Each side shell of an indoor robot hangs from the frame at its top through this piece, and comes off for service by four M4 screws driven from outside: two through this piece, and two through a similar one lower down. The frame offers an upright flange, 200 mm wide, with M4 nuts 70 mm to each side of its middle. Level with the nuts, the shell's inner face lies about 25 mm outward from the flange; it leans in by about 5° toward the top and is slightly bowed along its length. The shell is 3 mm thick and has a 14 mm hole opposite each nut. The piece must find its place from those holes, and the shell must still shift at least 0.5 mm any way to even out the seams. It carries part of the shell's weight and a hand's push. 80 a year are needed.

Two holes in the shell are the only reliable reference, so the rib locates itself there. Hollow spigots of 13.6 mm enter the 14 mm holes and end 0.5 mm below the outer surface. The rib is then bonded along its full 220 × 22 mm face, which follows the lean and bow of the shell. PA12 printed from powder gives that face without tooling.

The screws pass through the spigots. A 9.6 mm bore takes the head down to a seat with 10 mm of plastic under it, so the clamping force goes into the rib and not the 3 mm shell. The 5.5 mm hole leaves an M4 screw 0.75 mm of play each way for setting the seams.

The back is relieved 10 mm deep over its middle 110 mm, so it bears on the flange only round the two screws.

The part in CadQuery (millimetres):

```python
"""Upper flank rib, behind a side shell (flank).

The origin lies on the floor in the robot's middle; x points outward to the shell, z up.
The flange's outer face lies at x = 176, its nuts at y = -70 and 70, z = 1042.
"""

import math
import cadquery as cq

WALL = 3
BOND = 0.1
FRONT_CROWN = 3000  # radius of the front, seen from above
SILL_TOP = 385
NECK = 1084
TRUNK = [(256, 238, 300, 57, 1), (SILL_TOP, 240, 298, 57, 1), (540, 238, 286, 58, 2), (700, 231, 269, 60, 3), (890, 217, 247, 62, 4), (NECK + 16, 200, 221.5, 64, 5)]
TOP_REACH = (176, 196)
RIB_HIGH, RIB_SCREW, TOP_RIB_Z = 22, 70, 1042
SPIGOT, RIB_GRIP = 14, 10  # the flanks' holes for the spigots of their ribs; plastic under the screw's head
CLEAR = {3: 3.4, 4: 4.5, 5: 5.5, 6: 6.6, 8: 9}  # clearance holes


def block(x, y, z):
    """A box between two values of x, y and z."""
    size = [b - a for a, b in (x, y, z)]
    return cq.Workplane("XY", origin=(x[0], y[0], z[0])).box(*size, centered=False)


def boss(x, d, high):
    """A cylinder at each of the rib's screws, outward from x."""
    return (
        cq.Workplane("YZ", origin=(x, 0, TOP_RIB_Z))
        .pushPoints([(-RIB_SCREW, 0), (RIB_SCREW, 0)])
        .circle(d / 2)
        .extrude(high)
    )


def plan(half_width, half_depth, radius, bulge, inset):
    """A level section of the tower: crowned front and rear, sides that bulge."""
    x, crown = half_width - inset - bulge, FRONT_CROWN - inset
    y = half_depth - inset - crown + math.sqrt(crown**2 - x**2)
    outline = (
        cq.Workplane("XY")
        .moveTo(-x, -y)
        .threePointArc((0, -(half_depth - inset)), (x, -y))
        .threePointArc((x + bulge, 0), (x, y))
        .threePointArc((0, half_depth - inset), (-x, y))
        .threePointArc((-x - bulge, 0), (-x, -y))
        .close()
    )
    face = cq.Face.makeFromWires(outline.val())
    return face.fillet2D(radius - inset, face.Vertices()).outerWire()


def trunk(inset=0):
    """The trunk as one solid, or what lies so far inside it."""
    sections = [
        plan(*row, inset).moved(cq.Location((0, 0, z + (inset if k == 0 else 0))))
        for k, (z, *row) in enumerate(TRUNK)
    ]
    return cq.Workplane(obj=cq.Solid.makeLoft(sections))


z = TOP_RIB_Z
back = TOP_REACH[0]

spigots = boss(back, SPIGOT - 0.4, 40).intersect(trunk(WALL / 6))

result = (
    block((back, 250), (-110, 110), (z - RIB_HIGH / 2, z + RIB_HIGH / 2))
    .intersect(trunk(WALL + BOND))
    .union(spigots)
    .cut(block((back, back + 10), (15 - RIB_SCREW, RIB_SCREW - 15), (z - 20, z + 20)))
    .cut(boss(back, CLEAR[5], RIB_GRIP))
    .cut(boss(back + RIB_GRIP, 9.6, 40))
)
```
